The bottom of a small servo is closed by this cover, whose rim at z = 5.3 mm (z = 0 is the servo's underside, x runs from its middle) meets a case 23.0 x 12.4 outside, with rebates 16.2 long and 0.7 high inside its long walls, out to y = ±5.65. Four 1.0 mm screws on a 20.2 x 9.6 pattern pull it up by heads 1.9 across and 0.83 high, which may not stand below the underside; it also keeps a motor from dropping (end cap at x = 6.2, z = 2.9, with a 2.5 mm boss 0.6 deep and solder tabs at y = ±3.2), and supports a circuit board 11.2 x 9.0 whose lower face passes through (-3.55, 6.75) and rises 13 degrees towards +x. Three 1.3 mm wires side by side leave through the -x wall at the rim and must not pull out; 500,000 are needed a year.

Closing the case, backing the motor, carrying the board and gripping the wires can all be done by features that pull straight out of a two-part mould, so this is one ABS moulding, gated in the middle of the floor.

The screw heads sit in recesses 0.9 mm deep, open to the corners, with 1.1 mm pads left above them. Lips 0.45 mm thick enter the case's rebates with 0.1 mm of play.

A ring under the motor ends at z = 2.7, 0.2 below the end cap. It clears the motor's boss inside and the solder tabs outside. Four drafted posts rise to 0.1 mm under the board's edges, cut off at its tilt.

The wire notch is 1.05 mm deep for 1.3 mm wires, so closing the case squeezes them by a fifth, and no separate clamp is needed.

The part in CadQuery (millimetres):

```python
"""Base cover. Origin: the middle of its underside."""

import math
import cadquery as cq

LENGTH, WIDTH, CORNER_R = 23.0, 12.4, 0.6
WALL = 1.1
DRAFT, EDGE_R = 0.6, 0.3
BASE_SEAM = 5.3
TOP_SEAM = 16.0
DECK_Z = TOP_SEAM - WALL
FIT, LEAD_IN = 0.1, 0.2  # play a side between case parts, and the chamfer on the lips
LIP_HEIGHT, LIP_LENGTH = 0.5, 16.0
RIB, BOSS_BLEND = 1.1, 0.8
MARK_D = 1.8
MARK_RING = 0.3
MARK_DEPTH = 0.1
SCREW_PITCH = (20.2, 9.6)
SCREW_SEAT, SEAT_R, BOSS_R = 0.9, 1.25, 1.1
CLEARANCE_D = 1.1


def centres(module, pinion, wheel):
    return module * (pinion + wheel) / 2


STAGE_1 = (0.2, 9, 47)  # motor pinion and first gear, 5.6 between centres; here they only place the motor
STAGE_4 = (0.4, 7, 23)  # third gear's pinion and output gear, 6.0 between centres; likewise
OUTPUT_X = -5.4
AXLE_X = OUTPUT_X + centres(*STAGE_4)
MOTOR_X = AXLE_X + centres(*STAGE_1)
CAN_LENGTH = 10.9
CAP_LENGTH = 1.1
REAR_BOSS_D = 2.5
MOTOR_END = DECK_Z - CAN_LENGTH - CAP_LENGTH
BACKING_D = 4.8
BOARD_WIDTH = 9.0
BOARD_X, BOARD_Z, BOARD_TILT = -3.55, 6.75, 13
BOARD_AT = cq.Location((BOARD_X, 0, BOARD_Z), (0, -BOARD_TILT, 0))
LEDGE_XS, LEDGE = (-8.8, -0.6), 0.55  # the ribs that trap its long edges
LEAD_D = 1.3
NOTCH_DEPTH = 1.05  # the seam squeezes the lead by a fifth


def level(z):
    return cq.Workplane("XY", origin=(0, 0, z))


def outline(inset=0.0):
    """The case in plan at a seam."""
    return (
        cq.Sketch()
        .rect(LENGTH - 2 * inset, WIDTH - 2 * inset)
        .vertices()
        .fillet(max(CORNER_R - inset, 0.2))
    )


def room(inset=0.0, blend=BOSS_BLEND):
    """The room inside the walls and the four screw bosses."""
    return (
        cq.Sketch()
        .rect(LENGTH - 2 * (WALL + inset), WIDTH - 2 * (WALL + inset))
        .rarray(*SCREW_PITCH, 2, 2)
        .circle(BOSS_R + inset, mode="s")
        .reset()
        .clean()
        .vertices()
        .fillet(blend)
    )


def cavity():
    """The room from the floor to the seam, narrowing by the mould's draft, its floor edge rounded."""
    height = BASE_SEAM - WALL
    inset = height * math.tan(math.radians(DRAFT))
    return (
        level(WALL)
        .placeSketch(room(inset, BOSS_BLEND - inset), room().moved(cq.Location((0, 0, height))))
        .loft(ruled=True)
        .faces("<Z")
        .edges()
        .fillet(EDGE_R)
    )


def head_recesses():
    """Open to the corners, round the screw heads."""
    return (
        cq.Workplane("XY")
        .rarray(SCREW_PITCH[0] + SEAT_R, SCREW_PITCH[1] + SEAT_R, 2, 2)
        .rect(3 * SEAT_R, 3 * SEAT_R)
        .extrude(SCREW_SEAT)
        .edges("|Z")
        .fillet(SEAT_R)
    )


def lead_notch():
    return (
        cq.Workplane("YZ", origin=(-LENGTH / 2, 0, BASE_SEAM))
        .rect(3 * LEAD_D + 2 * FIT, 2 * NOTCH_DEPTH)
        .extrude(1.2 * WALL)
        .edges("|X")
        .fillet(NOTCH_DEPTH / 2)
    )


def ledges(z_from, z_to):
    """Four drafted ribs from the side walls to just inside the board's edges."""
    y_in, y_out = BOARD_WIDTH / 2 - LEDGE, WIDTH / 2 - 0.75 * WALL
    return (
        level(z_from)
        .pushPoints([(x, side * (y_in + y_out) / 2) for x in LEDGE_XS for side in (-1, 1)])
        .rect(RIB + 0.15, y_out - y_in)
        .extrude(z_to - z_from, taper=DRAFT)
    )


base = (
    level(BASE_SEAM)
    .placeSketch(outline())
    .extrude(-BASE_SEAM, taper=DRAFT)
    .faces("<Z")
    .edges()
    .fillet(EDGE_R)
    .cut(cavity())
)

# The screw heads lie in open recesses at the corners, backed by pads inside
pads = (
    level(WALL / 2)
    .rarray(*SCREW_PITCH, 2, 2)
    .circle(SEAT_R + RIB)
    .extrude(SCREW_SEAT + WALL / 2)
    .intersect(level(WALL / 2).placeSketch(outline(WALL / 2)).extrude(SCREW_SEAT + WALL / 2))
)
clearances = cq.Workplane("XY").rarray(*SCREW_PITCH, 2, 2).circle(CLEARANCE_D / 2).extrude(BASE_SEAM)
base = base.union(pads).cut(head_recesses()).cut(clearances)

# Lips on the long walls enter the middle case
lip_y = (WIDTH - 1.5 * WALL - FIT) / 2
lips = (
    level(BASE_SEAM)
    .pushPoints([(0, -lip_y), (0, lip_y)])
    .rect(LIP_LENGTH, WALL / 2 - FIT)
    .extrude(LIP_HEIGHT)
    .faces(">Z")
    .edges(">Y or <Y")
    .chamfer(LEAD_IN)
)
base = base.union(lips)

# A ring stands just under the motor's end cap, so that the motor can't leave its seat
backing = (
    level(WALL)
    .center(MOTOR_X, 0)
    .circle(BACKING_D / 2)
    .circle(REAR_BOSS_D / 2 + FIT)
    .extrude(MOTOR_END - 2 * FIT - WALL)
)
base = base.union(backing)

# Posts under the board's edges
above_posts = cq.Workplane(cq.Plane(BOARD_AT)).workplane(offset=-FIT).rect(LENGTH, LENGTH).extrude(LENGTH)
middle_walls = (
    level(BASE_SEAM)
    .rect(LENGTH, WIDTH)
    .extrude(BASE_SEAM)
    .cut(level(BASE_SEAM).placeSketch(room(FIT)).extrude(BASE_SEAM))
)
posts = ledges(WALL, 2 * BASE_SEAM).cut(above_posts).cut(middle_walls)
base = base.union(posts)

# The notch that grips the lead
base = base.cut(lead_notch())

# The ring round the gate
mark = cq.Workplane("XY").circle(MARK_D / 2).circle(MARK_D / 2 - MARK_RING).extrude(MARK_DEPTH)
base = base.cut(mark)

result = base
```
